The user's sample holder bolts to this part, the moving top of a nanopositioning stage. Datum: centre of its lower face, z up.

- Holder: four M3 screws on a 16 mm square, entering up to 4 mm. It must clear the fixed cover, whose top is at z = 3.7 and whose window is 23 mm square.
- Below: a clamped plate on a lift, with M2.5 threads at x = ±3 for cap screws. Two Ø2 dowels at y = ±8.5 stand 2.2 mm up and set its place.
- The lift's arms slope up on both sides: 0.45 mm below the datum at x = ±10.5, and 0.23 below at x = ±11. They must not be touched.

Forces are 30 N down, 10 N up and 5 N sideways. Dry air, wiped with alcohol, -20 to 80 °C. Per year: 300.

The part has to sit in a 23 mm window, stand above the cover and take M3 screws 4 mm deep. That makes it 22 mm square, 0.5 mm clear on each side, and 4.2 mm thick, 0.5 mm proud of the cover. 7075 gives strong threads at low moving mass. I mill it top first and anodise it.

The four M3 holes run through, so the whole thickness holds thread.

Two M2.5 cap screws hold it down from above. Their heads are 2.5 mm high and sink into 2.8 mm wells, so the holder lies flat; 1.4 mm of metal stays under them, ample for 10 N of pull.

The dowel holes are 2.03 mm wide and 3 deep, blind, so the top face stays closed there. The lower edge has a 0.5 mm bevel, because the lift's arms rise closest to it.

The part in build123d (millimetres):

```python
"""Platform."""

from build123d import *

EDGE_BREAK = 0.2
CLEAR = {2: 2.4, 2.5: 2.9, 3: 3.4}
Z_M = 2.5
PLATFORM = 22
PLATFORM_R = 3
PLATFORM_T, PLATFORM_BEVEL = 4.2, 0.5  # its lower edge clears the lift's arms
LOAD_M, LOAD_PITCH = 3, 16  # ISO metric threads for the user's holder, whose screws enter 4 at most
CENTRE_PITCH, CENTRE_WELL_D, CENTRE_WELL_H = 6, 5, 2.8
DOWEL_PITCH = 17
DOWEL_DEPTH = 3
DOWEL_SLIP = 2.03
UP = (Align.CENTER, Align.CENTER, Align.MIN)


def level(z):
    return Plane.XY.offset(z)


def dowel_places():
    return GridLocations(0, DOWEL_PITCH, 1, 2)


with BuildPart() as platform:
    with BuildSketch():
        RectangleRounded(PLATFORM, PLATFORM, PLATFORM_R)
    extrude(amount=PLATFORM_T)
    chamfer(platform.edges().group_by(Axis.Z)[-1], EDGE_BREAK)
    chamfer(platform.edges().group_by(Axis.Z)[0], PLATFORM_BEVEL)
    with Locations(level(PLATFORM_T)):
        with GridLocations(LOAD_PITCH, LOAD_PITCH, 2, 2):
            Hole(LOAD_M / 2)
        with GridLocations(CENTRE_PITCH, 0, 2, 1):
            CounterBoreHole(CLEAR[Z_M] / 2, CENTRE_WELL_D / 2, CENTRE_WELL_H)
    with dowel_places():
        Cylinder(DOWEL_SLIP / 2, DOWEL_DEPTH, align=UP, mode=Mode.SUBTRACT)

result = platform.part
```
